- Fixed roof over the screw of a linear table. It closes the middle between two slots in which the carriage's necks run.
- Datum: screw axis, at the drive block's inner face.
- Below it moves a nut bracket of 18 mm radius. Under its edges run the carriage's legs, whose tops are 9.3 mm above the axis. Above it pass two pads, whose nearest edges stay 21.3 mm from the axis.
- The necks are 8.5 mm wide, 29 mm to each side.
- Drive end: the block's face has seats for 2 mm dowels at ±18.3, 12 up.
- Far end: it rests on a saddle 10 mm above the axis, from 291 to 303 mm along, with M2.5 threads at ±18.4, 299 along. Between the threads a hump of 18.6 mm radius about the axis, with 1.6 mm fillets at its foot, stands up into the cover.
- Its edges carry 3 × 1.5 mm magnets under sealing strips that lie 14 mm above the axis.
- It slides in lengthwise, under the pads. Indoors, dusty; no working load. 800 a year.

The cover has to pass between a bracket at 18 mm radius and pads at 21.3 mm. That leaves 3.3 mm for the wall and both clearances. An arch with 20.5 mm outer radius and a 1.6 mm wall stays 0.9 mm off the bracket and about 0.8 mm off the pads.

The section is constant over 303 mm, so it is extruded in 6063-T6, milled to length and anodised. At each side the arch runs into a flat edge 4 mm thick, which stays 0.7 mm above the carriage's legs. This holds the magnet in a rebate, gives the dowels solid metal, and ends at ±23.6 mm, which leaves the neck 1.15 mm.

The cover only butts against the drive block, so two dowels pressed 5.5 mm into the cover's end find their seats in the block as it slides home. Two 2.9 mm holes at the far end take the only screws.

The model, in FreeCAD:

```python
"""Cover. The origin lies 23 mm below the screw's axis, at the drive block's inner face; y runs along the cover and z is up."""

import math

import FreeCAD as App
import Part
from FreeCAD import Vector

TRAVEL = 100
DEAD_L = 191
BODY_L = TRAVEL + DEAD_L
BODY_TOP = 37
AXIS_Z = 23
SIDES = (-1, 1)
CLEAR = {2.5: 2.9, 3: 3.4, 4: 4.5, 5: 5.5}
LEAD_IN = 0.3
DOWEL_GRIP = 0.02  # a hole that holds its dowel is reamed this much under size
DIE_R = 0.4  # corners of the extrusions
RAIL_X = 29
SLOT_HALF, LIP_Z = 5.4, 33  # the slots that the carriage's necks run in
MAGNET_W, MAGNET_T = 3, 1.5
END_T = 12
SEAT_ROOT = 1.6
ARCH_R, COVER_T = 20.5, 1.6
COVER_L = BODY_L + END_T
COVER_HALF = RAIL_X - SLOT_HALF
COVER_PIN_D = 2
COVER_PIN_X = 18.3
COVER_PIN_Z = 35
COVER_PIN_SEAT = 5.5
CLAMP_Y = 8
CLAMP_SCREW_X = (18.4, 37)
UP = Vector(0, 0, 1)
FRONT = Vector(0, -1, 0)
BACK = Vector(0, 1, 0)


def pair(x, y, z):
    return [Vector(side * x, y, z) for side in SIDES]


def drill(body, points, way, d, depth, lead_in=0):
    """Holes in the face that looks that way."""
    into = way * -1
    tools = []
    for p in points:
        tools.append(Part.makeCylinder(d / 2, depth, p, into))
        if lead_in:
            tools.append(Part.makeCone(d / 2 + lead_in, d / 2, lead_in, p, into))
    return body.cut(tools)


def cover_section():
    inner_r = ARCH_R - COVER_T
    arch_x = math.sqrt(ARCH_R**2 - (BODY_TOP - AXIS_Z) ** 2)

    # rounded corner between the inner arch and the underside
    root_r = SEAT_ROOT + DIE_R
    root_z = LIP_Z + root_r
    root_x = math.sqrt((inner_r + root_r) ** 2 - (root_z - AXIS_Z) ** 2)
    k = inner_r / (inner_r + root_r)
    inner_x, inner_z = root_x * k, AXIS_Z + (root_z - AXIS_Z) * k
    to_mid = Vector(inner_x - root_x, 0, inner_z - root_z) + Vector(0, 0, -root_r)
    to_mid.normalize()
    to_mid = to_mid * root_r

    die_mid = DIE_R * (1 - math.sqrt(0.5))
    step_x, step_z = COVER_HALF - MAGNET_W, BODY_TOP - MAGNET_T

    def flank(side):
        """The edges of one side, from the inner arch round to the outer one."""
        root = [
            Vector(side * x, 0, z)
            for x, z in [(inner_x, inner_z), (root_x + to_mid.x, root_z + to_mid.z), (root_x, LIP_Z)]
        ]
        corner = [
            Vector(side * x, 0, z)
            for x, z in [(COVER_HALF - DIE_R, LIP_Z), (COVER_HALF - die_mid, LIP_Z + die_mid), (COVER_HALF, LIP_Z + DIE_R)]
        ]
        outer = [corner[2]] + [
            Vector(side * x, 0, z)
            for x, z in [(COVER_HALF, step_z), (step_x, step_z), (step_x, BODY_TOP), (arch_x, BODY_TOP)]
        ]
        return [
            Part.Arc(*root).toShape(),
            Part.LineSegment(root[2], corner[0]).toShape(),
            Part.Arc(*corner).toShape(),
            *[Part.LineSegment(a, b).toShape() for a, b in zip(outer, outer[1:])],
        ]

    left, right = [flank(side) for side in SIDES]
    outer_arch = Part.Arc(Vector(-arch_x, 0, BODY_TOP), Vector(0, 0, AXIS_Z + ARCH_R), Vector(arch_x, 0, BODY_TOP)).toShape()
    inner_arch = Part.Arc(Vector(inner_x, 0, inner_z), Vector(0, 0, AXIS_Z + inner_r), Vector(-inner_x, 0, inner_z)).toShape()
    return Part.Face(Part.Wire([outer_arch, *reversed(right), inner_arch, *left]))


cover = cover_section().extrude(BACK * COVER_L)
cover = drill(cover, pair(COVER_PIN_X, 0, COVER_PIN_Z), FRONT, COVER_PIN_D - DOWEL_GRIP, COVER_PIN_SEAT, LEAD_IN)  # reamed
cover = drill(cover, pair(CLAMP_SCREW_X[0], BODY_L + CLAMP_Y, BODY_TOP), UP, CLEAR[2.5], BODY_TOP - LIP_Z)

result = cover
Part.show(result)
```
